- Second gear of a 2:1 reduction between a servo motor and a pinion shaft in a robot wrist.
- Distances are from the outer face of the shaft's ball bearing.
- Mating gear: module 0.7, 20 teeth, 20° pressure angle, teeth from 3 to 10.5 mm; axes 21 mm apart.
- Shaft: Ø8, ends at 15.5 mm with an M4 thread; a flat 0.7 mm deep starts at 10 mm.
- A plate 2.5 mm thick covers the bearing's outer ring, with a Ø18.5 hole.
- The bearing's inner ring, Ø12.5 outside, must be clamped from the shaft's end.
- Pocket: Ø30.6, from that plate to a floor at 22 mm, in oil.
- 4.6 N m peak, reversing, up to 3,000 rpm; it must not creep on the shaft.
- Two per robot, 300 a year.

A 2:1 ratio with a 20-tooth pinion gives 40 teeth, 29.4 mm over the tips, with 0.6 mm left to the pocket's wall. At 4.6 N m the teeth carry 330 N. Over a 7 mm face that bends them at about 170 MPa, which suits hobbed and case-hardened 16MnCr5.

The wheel also serves as the spacer that clamps the bearing. A Ø12 nose, 3 mm long, passes through the plate and touches only the inner ring. It holds the teeth 0.5 mm clear of the plate. At the other end the hub stands 0.5 mm beyond the shaft, so an end washer presses on the wheel and not on the shaft.

Torque reverses constantly, so the wheel is held twice: an M3 set screw on the shaft's flat, and retaining compound in a bore with 0.03 mm play. The screw needs a hub beside the teeth, Ø17 and 6 mm long, where the hob can run out freely.

The part in build123d (millimetres):

```python
"""Spur wheel. The bearing's outer face, from which the brief measures, lies at z = -102, and the shaft's end points to -z."""

import math
from functools import cache
from build123d import *

FORK_BACK = -102  # outer face of the shaft's ball bearing
SPUR_MODULE, SPUR_TEETH, SPUR_FACE, SPUR_WIDTH, BACKLASH = 0.7, (20, 40), -105, 7, 0.035
HERE = Location()
TO_X = Rot(0, 90, 0)
CUT = Mode.SUBTRACT


def polar(radius, angle):
    return radius * math.cos(math.radians(angle)), radius * math.sin(math.radians(angle))


def prism(face, z0, z1, at=HERE):
    """A sketch extruded from z0 to z1."""
    return Solid.extrude(face.moved(Pos(0, 0, z0)), (0, 0, z1 - z0)).moved(at)


def revolved(points, at=HERE):
    """A half section of (radius, z) points revolved about z."""
    return Solid.revolve(Face(Wire.make_polygon([(r, 0, z) for r, z in points])), 360, Axis.Z).moved(at)


def rod(d, z0, z1, at=HERE, bore=0, edge=0):
    """A cylinder or tube along z, its outer edges chamfered."""
    r, (z0, z1) = d / 2, sorted((z0, z1))
    skin = [(r - edge, z0), (r, z0 + edge), (r, z1 - edge), (r - edge, z1)] if edge else [(r, z0), (r, z1)]
    return revolved([(bore / 2, z0), *skin, (bore / 2, z1)], at)


BOND_GAP = 0.03  # play of a hub that goes on with retaining compound


def involute(angle):
    return math.tan(angle) - angle


def spur_outline(teeth):
    """Involute teeth of 20 degrees, one of them on +x."""
    pitch = SPUR_MODULE * teeth / 2
    base, root, tip = pitch * math.cos(math.radians(20)), pitch - 1.25 * SPUR_MODULE, pitch + SPUR_MODULE
    radii = [max(base, root), (max(base, root) + tip) / 2, tip]
    half = [math.degrees((math.pi * SPUR_MODULE / 2 - BACKLASH) / (2 * pitch) + involute(math.radians(20)) - involute(math.acos(base / r))) for r in radii]
    edges = []
    for k in range(teeth):
        at = 360 * k / teeth
        for side in (1, -1):
            edges.append(Edge.make_three_point_arc(*(polar(r, at + side * a) for r, a in zip(radii, half))))
            if base > root:
                edges.append(Edge.make_line(polar(root, at + side * half[0]), polar(base, at + side * half[0])))
        edges += [Edge.make_line(polar(tip, at - half[2]), polar(tip, at + half[2])), Edge.make_line(polar(root, at + half[0]), polar(root, at + 360 / teeth - half[0]))]
    return Face(Wire(edges))


SPUR_HUB_END = SPUR_FACE - SPUR_WIDTH - 6
SPUR_SET_SCREW = Pos(0, 0, SPUR_HUB_END + 2.8) * TO_X


@cache
def make_spur_wheel():
    with BuildPart() as wheel:
        add([prism(spur_outline(SPUR_TEETH[1]), SPUR_FACE - SPUR_WIDTH, SPUR_FACE), rod(17, SPUR_HUB_END, SPUR_FACE), rod(12, SPUR_FACE, FORK_BACK)])
        add([rod(8 + BOND_GAP, SPUR_HUB_END, FORK_BACK), rod(3, 0, 9, SPUR_SET_SCREW)], mode=CUT)
    return wheel.part


result = make_spur_wheel()
```
